Two driven wheels move a cleaning robot over tile, wood, rugs and 8 mm sills. Design their tyre.

Datum: the wheel's axis and mid-plane. The hub is ABS, 52 mm across and 17 mm wide, with a plain rim. The axle stands 35 mm above the floor, which fixes the rolling radius. The bodywork leaves 20 mm of width. One wheel carries up to 18 N, and its motor gives 0.83 N m at stall. The tyre must not turn on the hub or walk off it, must grip wet floors and must not mark them. Hair and grit are everywhere. The need is 200,000 a year.

A stretched-on tyre could creep, so this one is moulded straight onto the hub in TPE. Stall torque puts 0.83 / 0.026 = 32 N on the rim; spread over 2,800 mm² that is about 0.01 MPa, little for a bond. A small lip over each edge of the hub also keeps the tyre from walking off.

It is 70 mm across and 18 mm wide. Two rows of 24 blocks, 2 mm high, give edges that catch on sills and rugs. The rows are staggered by half a pitch, so that one row's blocks cover the other's gaps and the wheel rolls more evenly. The mould parts between the rows, and each half frees its own.

Under the tread the rubber is 7 mm thick. Triangular pockets from both sides save material and let the tread give, with a 6 mm web left between them.

CAD program (build123d, mm):

```python
"""Tyre."""

from math import cos, radians, sin, sqrt, tan
from build123d import *

def polar(radius, angle, about=(0, 0)):
    return about[0] + radius * cos(radians(angle)), about[1] + radius * sin(radians(angle))


WALL = 2
DRAFT = 0.6
CLEAR = 3.2
TYRE_R = 35
TYRE_W = 18
TRACK = 235
TREADS, TREAD_DEPTH, HUB_R = 24, 2, 26
ARM_Y = 127.5
HEXAGON, AXLE_BEARING = 6.5, (8, 16, 5)  # bearing 688


def outline(*corners):
    """A closed sketch through corners (x, y), or (x, y, radius) where it is rounded."""
    face = Face(Wire.make_polygon([corner[:2] for corner in corners]))
    for x, y, radius in (corner for corner in corners if len(corner) > 2 and corner[2]):
        face = face.fillet_2d(radius, [face.vertices().sort_by_distance((x, y, 0))[0]])
    return Sketch([face if face.normal_at().Z > 0 else -face])


def rect(x0, x1, y0, y1, radius=0):
    return outline((x0, y0, radius), (x1, y0, radius), (x1, y1, radius), (x0, y1, radius))


def discs(diameter, *centres):
    return Sketch([Face(Wire.make_circle(diameter / 2, Plane((*centre, 0)))) for centre in centres or [(0, 0)]])


def rings(outer, inner, *centres):
    return discs(outer, *centres) - discs(inner, *centres)


def around(sketch, angles):
    return Sketch([face.rotate(Axis.Z, angle) for angle in angles for face in sketch.faces()])


def sector(inner, outer, start, end):
    arcs = [Edge.make_three_point_arc(*[polar(r, a) for a in (start, (start + end) / 2, end)]) for r in (outer, inner)]
    face = Face(Wire([*arcs, *[Edge.make_line(polar(inner, a), polar(outer, a)) for a in (start, end)]]))
    return Sketch([face if face.normal_at().Z > 0 else -face])


def prism(sketch, start, end, draft=DRAFT, on=Plane.XY):
    """The sketch extruded from start to end, narrowing by the draft on the way."""
    solids, way = [], Vector(0, 0, end - start)
    for face in sketch.faces():
        solid = Solid.extrude(face.translate((0, 0, start)), way)
        if draft:
            solid = solid.draft([side for side in solid.faces() if abs(side.normal_at().Z) < 0.5], Plane((0, 0, start), z_dir=way), draft)
        solids.append(on * solid)
    return Part(solids)


def pad(sketch, start, end, draft=DRAFT, on=Plane.XY):
    add(prism(sketch, start, end, draft, on).solids())


def pocket(sketch, start, end, draft=DRAFT, on=Plane.XY):
    add(prism(sketch, start, end, draft, on).solids(), mode=Mode.SUBTRACT)


def holes(diameter, centres, start, end, on=Plane.XY):
    """Cored holes; the deep ones taper about their middle."""
    draft = DRAFT if abs(end - start) > 3 else 0
    pocket(discs(diameter + abs(end - start) * tan(radians(draft)), *centres), start, end, draft, on)


def cut(*shapes):
    add([solid for shape in shapes for solid in shape.solids()], mode=Mode.SUBTRACT)


def hexagon(flats):
    return outline(*[polar(flats / sqrt(3), 60 * k) for k in range(6)])


def make_wheel_hub():
    """Its z runs outboard from the middle of the tyre."""
    half, seat = TYRE_W / 2 - 0.5, ARM_Y - TRACK / 2 - 14.2
    with BuildPart() as hub:
        pad(discs(2 * HUB_R), seat, half)
        pad(discs(2 * HUB_R), seat, -half)
        pocket(rings(2 * HUB_R - 2 * WALL, 11), half, seat)
        pocket(discs(2 * HUB_R - 2 * WALL), -half, seat - WALL)
        pocket(discs(12), half, ARM_Y - TRACK / 2 - 1 - AXLE_BEARING[2], 0)
        pad(rings(24.6, 21.6), seat, half - 0.5)  # ring that keeps hair from the axle's bearing
        pad(around(rect(11.5, HUB_R - 1, -0.6, 0.6), range(30, 390, 60)), seat, half - 3)  # spokes
        mouth = ARM_Y - TRACK / 2 - 1 - AXLE_BEARING[2]
        pocket(hexagon(HEXAGON + 0.1), mouth, seat)
        pocket(hexagon(HEXAGON + 0.7), mouth, mouth - 0.6, 30)  # lead-in
        holes(CLEAR, [(0, 0)], seat, seat - WALL)
    return hub.part


pitch, sole = 360 / TREADS, TYRE_R - TREAD_DEPTH
windows = around(outline((27.4, -2.4), (30.6, 0), (27.4, 2.4)), [k * pitch for k in range(TREADS)]) + around(
    outline((28.6, 0), (31.4, -2.3), (31.4, 2.3)), [(k + 0.5) * pitch for k in range(TREADS)],
)
with BuildPart() as tyre:
    for way in (1, -1):  # two staggered rows of blocks
        blocks = around(sector(sole - 1, TYRE_R, -0.3 * pitch, 0.3 * pitch), [(k + way / 4) * pitch for k in range(TREADS)])
        pad(discs(2 * sole) + blocks, 0, way * TYRE_W / 2)
        pocket(windows, way * TYRE_W / 2, way * 3)
        pocket(discs(2 * HUB_R - 1), way * TYRE_W / 2, 0, 0)
    cut(make_wheel_hub())

result = tyre.part
```
